- Job: one of two facing pieces that hold the root of a drone's arm tube between two hub plates.
- Datum: the tube's axis, at the middle of the clamped length.
- Tube: 35 mm outside, ±0.05, wall 1.5 mm, in a laminate that must not be crushed.
- Hub plate: 2 mm thick, its inner face 21 mm from the axis. The facing piece lies across the axis.
- Four M4 bolts run through both plates and both pieces, at ±40 mm along the tube and ±25 mm across it.
- A 3 mm spring pin enters through the plate at ±40 mm on the centreline and must lock the tube against turning and sliding.
- Load: 75 N across the tube, 603 mm out from the datum.
- Outdoor use, 480 pieces a year.

The 75 N makes 45 N m at the datum. Over two supports 80 mm apart that is about 600 N at the outer one and 530 N at the inner, so I put a seat at each bolt pair and leave the middle open. Each seat is 6 mm wide, which gives about 3 MPa on the tube. It widens to a 10 mm boss round the pin, where the crown is only 3.5 mm thick.

Two 2 mm rails join the seats. They keep them in line and close the frame into a shear web between the plates.

The split face stops 0.08 mm short of the axis. Two pieces therefore stand 0.16 mm apart on a nominal tube and meet before the bolts can crush it. The bolt holes are 4.3 mm, close enough for the bolts to bear in shear.

I mill it from 6061 plate with both seats cut in one set-up, so they share an axis, and anodise it black.

The model, in FreeCAD:

```python
"""Root clamp. Two seats joined by two rails. A pair of these is the shear web between the hub's plates, which then carry the arm in their planes."""

import FreeCAD as App
import Part
from FreeCAD import Vector

TUBE_D = 35
CLAMP_H = 21  # back of a half, from the tube's axis
CLAMP_GAP = 0.08  # split face, from the axis: the halves meet before they can crush the tube, which is ground to +/-0.05
CLAMP_BOLT = 25
CLAMP_BOSS = 10
CLAMP_WEB = 6
ROOT_CLAMPS, ROOT_RAIL, ROOT_HOLE = (112, 192), 2, 4.3  # close holes, so that the bolts bear in shear
PIN_D = 3
PIN_BOSS = 10  # the seat's crown is widened round the pin's hole


def block(length, width):
    """A box centred on the tube's axis, from the split face to the back."""
    return Part.makeBox(length, width, CLAMP_H - CLAMP_GAP, Vector(-length / 2, -width / 2, CLAMP_GAP))


def posts(radius, points):
    """Upright cylinders from the split face to the back."""
    return [Part.makeCylinder(radius, CLAMP_H - CLAMP_GAP, Vector(x, y, CLAMP_GAP)) for x, y in points]


def upright(shape):
    """The edges that run from the split face to the back."""
    return [e for e in shape.Edges if len(e.Vertexes) == 2 and abs(e.Vertexes[0].Z - e.Vertexes[1].Z) > 1]


span = ROOT_CLAMPS[1] - ROOT_CLAMPS[0]
end, side = (span + CLAMP_WEB) / 2, CLAMP_BOLT + ROOT_RAIL / 2
bolts = [(x, y) for x in (-span / 2, span / 2) for y in (-CLAMP_BOLT, CLAMP_BOLT)]
pins = [(-span / 2, 0), (span / 2, 0)]

# outline with the bolt bosses
clamp = block(2 * end, 2 * side).multiFuse(posts(CLAMP_BOSS / 2, bolts)).removeSplitter()
corners = [
    e for e in upright(clamp)
    if min(abs(abs(e.CenterOfMass.x) - end), abs(abs(e.CenterOfMass.y) - side)) < 0.01
]
clamp = clamp.makeFillet(4.5, corners)

# opening between the seats and the rails
opening = block(span - CLAMP_WEB, 2 * CLAMP_BOLT - ROOT_RAIL)
clamp = clamp.cut(opening.makeFillet(6, upright(opening)))

# pin bosses
clamp = clamp.multiFuse(posts(PIN_BOSS / 2, pins)).removeSplitter()
corners = [e for e in upright(clamp) if 0.01 < abs(e.CenterOfMass.y) < PIN_BOSS / 2]
clamp = clamp.makeFillet(4.5, corners)

# tube seat and holes
clamp = clamp.cut(Part.makeCylinder(TUBE_D / 2, 2 * span, Vector(span, 0, 0), Vector(-1, 0, 0)))
for radius, points in ((ROOT_HOLE / 2, bolts), (PIN_D / 2, pins)):
    for x, y in points:
        clamp = clamp.cut(Part.makeCylinder(radius, CLAMP_H + 2, Vector(x, y, -1)))

result = clamp.removeSplitter()
Part.show(result)
```
